An air cylinder that lifts the brush of a cleaning robot is anchored on top of a 6061 box beam, 80 mm wide with 2 mm outer corners and only 2.5 mm of wall. We need the piece that gives its bracket a sound seat and threads there. The bracket's base is 76 mm across the beam, 32 mm along it and 10 mm thick, and is held by two M6 x 16 screws, 30 mm to either side of the beam's middle. The cylinder pulls or pushes along the beam with up to 480 N, 28 mm above the bracket's seat. The place is under a cover but damp. Thirty are needed a year.

The beam's 2.5 mm wall would give an M6 screw only two and a half threads, so the pad's job is thread depth. The load tips the bracket with 480 N × 28 mm = 13.4 N m. About the base's edge, 16 mm from the screws, that is 840 N, or 420 N a screw.

I saw it from 8 mm 6061 flat bar, which welds to the beam. The screws reach 6 mm into it, and the other 2 mm keep their ends off the beam. It is 40 mm wide, so the 32 mm base leaves 4 mm free along each long side for the weld. Its 72 mm length stays on the flat of the beam, between the rounded corners, and leaves 6 mm beyond each thread's centre. The two M6 threads are cut after welding, so heat can't pull them out of place.

The part in build123d (millimetres):

```python
"""Cylinder pad."""

from build123d import *

PAD_L, PAD_W, PAD_T = 72, 40, 8  # takes the threads for the brush cylinder's bracket
BRACKET_SCREW = 30
Z = Vector(0, 0, 1)
UP = (Align.CENTER, Align.CENTER, Align.MIN)
CUT = Mode.SUBTRACT


def facing(at, way):
    """A place whose z points along way."""
    return Plane(Vector(at), z_dir=way).location


def block(x, y, z, mode=Mode.ADD):
    """A box over three spans; a single size is centred."""
    spans = [s if isinstance(s, tuple) else (-s / 2, s / 2) for s in (x, y, z)]
    with Locations(tuple((a + b) / 2 for a, b in spans)):
        Box(*(abs(b - a) for a, b in spans), mode=mode)


def boss(points, d, length, way=Z, mode=Mode.ADD):
    with Locations(*(facing(p, way) for p in points)):
        Cylinder(d / 2, length, align=UP, mode=mode)


def holes(points, d, depth, way=Z):
    boss(points, d, depth, way, CUT)


BRACKET_SCREWS = [(0, s * BRACKET_SCREW) for s in (-1, 1)]

with BuildPart() as part:
    block(PAD_W, PAD_L, (0, PAD_T))
    holes(BRACKET_SCREWS, 6, PAD_T)  # M6

result = part.part
```
